- Ends the rotation of a robot's base if the control fails. A pin hanging from the rotating part strikes this piece at 170.5 degrees either way from the position opposite it.
- Datum: the vertical axis of rotation, and a flat machined shelf in the fixed base.
- Pin: centre 62 mm from the axis; 14 mm across its rubber sleeve, which covers heights 18 to 30 mm above the shelf.
- Shelf: two M6 threads, 27 mm apart, 64.5 mm from the axis, 16.5 mm deep.
- Room: from 57.5 mm (a gear is lifted out past it) to 72 mm (the shelf's edge) from the axis; 46 mm wide; 43 mm high.
- Load: 12 kN sideways, 24 mm above the shelf. The pin is meant to bend; this piece is not.
- Dry, indoors. 200 a year.

The angle fixes the tooth. At 170.5 degrees the pin's centre is 62 x sin 9.5° = 10.2 mm off the middle plane; less 7 mm of sleeve, that leaves a tooth 6.5 mm wide.

It is 12 mm thick along the radius. Where the tooth becomes parallel, 17 mm up, the bending stress is 12,000 x 7 / (12 x 6.5²/6) = 990 MPa. Structural steel would fold, so I use wear steel of 450 HB, which yields at about 1,200. Below that the sides spread to 15 mm at the foot.

The foot is 40 x 10 mm. Tipping about its edge pulls the far screw with less than 12,000 x 24 / 33.5 = 8.6 kN, which an M6 of class 12.9 bears.

The whole profile is one laser cut from 12 mm plate, so the hard steel needs only two drilled 6.6 mm holes. It is blackened against rust.

The model, in CadQuery:

```python
"""Stop block, drawn lying down: y is the height above the shelf, x runs across from the middle plane,
and z runs outward along the radius, from the face that stands 58.5 mm from the axis of rotation."""

import cadquery as cq

CLEAR = {2: 2.4, 2.5: 2.9, 3: 3.4, 4: 4.5, 5: 5.5, 6: 6.6}

STOP_TUBE = (9.7, 14, 12)
STOP_TIP = 140
STOP_SHELF = 122
STOP_FOOT = (40, 10)
STOP_T = 12
STOP_TOOTH = 6.5
STOP_PITCH = 27
STOP_ROOT = STOP_TIP - STOP_SHELF - 1
STOP_HALF = [(STOP_FOOT[0] / 2, 0), (STOP_FOOT[0] / 2, STOP_FOOT[1]), (7.5, STOP_FOOT[1]),
             (STOP_TOOTH / 2, STOP_ROOT), (STOP_TOOTH / 2, STOP_TIP - STOP_SHELF + STOP_TUBE[2])]

# the corners are rounded 1 mm, those at the root of the tooth 3 mm
block = (
    cq.Workplane("XY")
    .polyline(STOP_HALF + [(-x, y) for x, y in STOP_HALF[::-1]])
    .close()
    .extrude(STOP_T)
    .edges("|Z")
    .filter(lambda e: abs(e.Center().y - STOP_ROOT) > 0.1)
    .fillet(1)
    .edges(cq.selectors.BoxSelector((-STOP_TOOTH, STOP_ROOT - 0.1, STOP_T / 2 - 1),
                                    (STOP_TOOTH, STOP_ROOT + 0.1, STOP_T / 2 + 1)))
    .fillet(3)
)

STOP_SCREWS = (
    cq.Workplane("XZ", origin=(0, STOP_FOOT[1], STOP_T / 2))
    .pushPoints([(side * STOP_PITCH / 2, 0) for side in (-1, 1)])
    .circle(CLEAR[6] / 2)
    .extrude(STOP_FOOT[1])
)

result = block.cut(STOP_SCREWS)
```
